Inside a robot's hollow roll shaft, a harness shares the bore with six screws that are tightened last, with a long bit, beside the finished wiring. Keep the bit and the screw heads away from the wires.

Datum: the bore's closed floor and its axis; angles are seen from the open end, from a direction D.
- Bore: 34 mm across, 101 mm deep.
- Screws: M3 cap heads, 5.5 mm across, on a 28 mm circle at ±60, ±120 and ±150°.
- An M3 thread in the floor, 7.5 mm from the axis toward D, is yours to use.
- The harness, up to 10 mm thick, enters through a window in the shaft's wall, 53 to 83 mm above the floor, 139° wide at the bore and centred 45° anticlockwise of D. It leaves at the open end.

The whole turns ±160° with the shaft, so nothing rubs except the bit. 4,000 arms a year, one in each.

No screw lies within 60° of D, so that side belongs to the harness. I wall it off with an open channel that uses the shaft's bore as its fourth side. With no wall of its own there, it leaves the wires more room.

It is moulded in PA6, which neither chafes the wires nor chips when the bit touches it. The mould parts on the open side, so the long shape needs no long core.

The channel is 15 mm wide, with a round bottom and 1.6 mm walls. Its outside is then 9.1 mm from the middle, while the nearest screw heads begin at 14 × sin 60° − 2.75 = 9.4. The flanks rise 14 mm from the axis, to within 0.2 mm of the bore, and this steadies the duct along most of its 101 mm. One flank is 7.5 mm lower beside the window. Its edge is there only 6.5 mm from the axis toward D, while the bit for the screw 60° anticlockwise of D passes at 14 × cos 60° = 7. So for these 30 mm the duct does not keep that bit from the wires, and I have that screw tightened through a smooth tube with rounded ends, 5 mm outside and 3.2 mm inside. It reaches from the screw's head past the open end to the fitter's hand, which holds it still while the 2.5 mm hexagon bit, 2.9 mm over its corners, turns inside. It passes the duct with 14 × sin 60° − 2.5 − 9.1 = 0.5 mm to spare and the bore with 17 − 14 − 2.5 = 0.5. The tube is a tool and comes out with the bit. A 2 mm foot with an open slot takes one M3 screw.

The part in CadQuery (millimetres):

```python
"""Roll duct. A channel that walls the harness off from the six screws in the floor of the roll shaft's bore. Its flanks reach to within 0.2 mm of the bore. The bore's floor is at z = 5, its open end is up, and D is +y."""

from math import asin, cos, radians, sin, tan
import cadquery as cq

CLEAR = {3: 3.4, 4: 4.5, 5: 5.5, 6: 6.6, 8: 9}
GUIDE_DRAFT = 0.55
SHUT_OFF = 3.2
LINER_T = 1.6
LINER_FLANGE = 2
NOSE_Y = -149
ROLL_Y = -52
TUBE_L, TUBE_FLANGE = ROLL_Y - NOSE_Y + 1, (78, 8)  # roll shaft
FLOOR, TOP = 5, TUBE_L + TUBE_FLANGE[1]
DUCT_R = 7.5
DUCT_H = 14
TUBE_WINDOW = (58, 88, 6)


def channel(level, r, slope):
    """A round bottom of radius r with flanks tangent to it, up to y = DUCT_H; slope is the sine of their lean."""
    lean = asin(slope)
    x, y = r * cos(lean), DUCT_R - r * sin(lean)
    rim = (r + (DUCT_H - DUCT_R) * sin(lean)) / cos(lean)
    return (
        cq.Workplane("XY", origin=(0, 0, level))
        .moveTo(-rim, DUCT_H)
        .lineTo(-x, y)
        .threePointArc((0, DUCT_R - r), (x, y))
        .lineTo(rim, DUCT_H)
        .close()
    )


def draft_over(length):
    return length * tan(radians(GUIDE_DRAFT))


def duct_body(wall):
    """The room of the roll duct, or with `wall` its outside. It is open toward +y and at its upper end."""
    low = FLOOR if wall else FLOOR + LINER_FLANGE - draft_over(DUCT_H - DUCT_R)
    flank = [(DUCT_H, low), (DUCT_H, TOP), (-DUCT_H, TOP - 2 * DUCT_H * tan(radians(SHUT_OFF))), (-DUCT_H, low + draft_over(2 * DUCT_H))]
    ends = cq.Workplane("YZ").polyline(flank).close().extrude(2 * DUCT_R, both=True)
    return channel(0, DUCT_R + wall, 2 * tan(radians(GUIDE_DRAFT))).extrude(TOP).intersect(ends)


def duct_entry():
    """The harness comes over one flank, from the roll shaft's window. Past this gap the long bit turns in a 5 x 3.2 tube, which the fitter holds still."""
    start, end, _ = TUBE_WINDOW
    return (
        cq.Workplane("XZ", origin=(-DUCT_R, DUCT_H, (start + end) / 2))
        .rect(DUCT_R + LINER_T, end - start)
        .extrude(DUCT_R, taper=10)
    )


def duct_screw_slot():
    return channel(FLOOR, CLEAR[3] / 2, tan(radians(SHUT_OFF))).extrude(LINER_FLANGE, both=True)


result = (
    duct_body(LINER_T)
    .cut(duct_body(0))
    .cut(duct_entry())
    .cut(duct_screw_slot())
)
```
